On the lower end of a 60,000 rpm pump shaft, a nut clamps two bearing inner rings and a magnet hub at 3 N m. The datum is the underside of the lower bearing, 8 mm in bore, whose inner ring is 12.5 mm across; the nut must not touch anything outside that ring. The shaft has an M8 × 0.75 thread and ends 11 mm below the datum. A fixed cup surrounds the nut, with a 19 mm bore down to 4 mm and a wider one beyond. The finished pump is balanced here from below with M2 set screws 3 mm long, vented so that the holes trap no gas. The nut works in backing vacuum; the yearly quantity is 1,000.

Stainless 303 hexagon bar, 15 mm across flats, gives the spanner faces without milling. It is sawn, turned, drilled and tapped. The corners measure 17.3 mm, so they turn inside the 19 mm cup with 0.8 mm to spare.

A nose 11.5 mm across and 1.5 mm high bears only on the inner ring. At 3 N m the clamping force is about 3 / (0.2 × 0.008) = 1.9 kN. Spread over the nose's 40 mm², that is 47 MPa, which 303 carries easily. The nose is bored to 9 mm, and the thread fills the remaining 8.5 mm of the 10 mm height.

Six M2 holes on a 12 mm circle take the balancing screws. They lie under the hexagon's corners, where there is most metal outside the thread, and are tapped 6 mm deep from below.

CAD program (OpenSCAD, mm):

```openscad
// Shaft nut. Tightened to 3 N m on thread locker; the motor's drive tends to tighten it.

$fn = 96;

TRIM_D = 2;
PITCH = 0.4;
CORE = 1.6;
TAP_DEPTH = 6;
NUT_TRIM_R = 6;
SHAFT_R = 4.5;
NUT_FLATS = 15;
NUT_H = 10;
NOSE_R = 5.75;
NOSE_H = 1.5;
BORE_D = 8;
eps = 0.01;


function drilled_depth(depth) = depth + 2 * PITCH;

// Evenly spaced around the z axis
module bolt_circle(r, count) {
    for (k = [0 : count - 1])
        rotate([0, 0, 360 * k / count])
            translate([r, 0, 0])
                children();
}

// Goes up from its mouth at z = 0
module tapped(size, depth) {
    translate([0, 0, -eps])
        cylinder(h = depth + eps, d = size);
    translate([0, 0, -eps])
        cylinder(h = drilled_depth(depth) + eps, d = CORE);
}

difference() {
    union() {
        translate([0, 0, -NUT_H])
            cylinder(h = NUT_H - NOSE_H, r = NUT_FLATS / 2 / cos(30), $fn = 6);
        translate([0, 0, -NOSE_H - eps])
            cylinder(h = NOSE_H + eps, r = NOSE_R);
    }
    translate([0, 0, -NUT_H - eps])
        cylinder(h = NUT_H + 2 * eps, d = BORE_D);
    translate([0, 0, -NOSE_H])
        cylinder(h = NOSE_H + eps, r = SHAFT_R);
    translate([0, 0, -NUT_H])
        bolt_circle(NUT_TRIM_R, 6)
            tapped(TRIM_D, TAP_DEPTH);
}
```
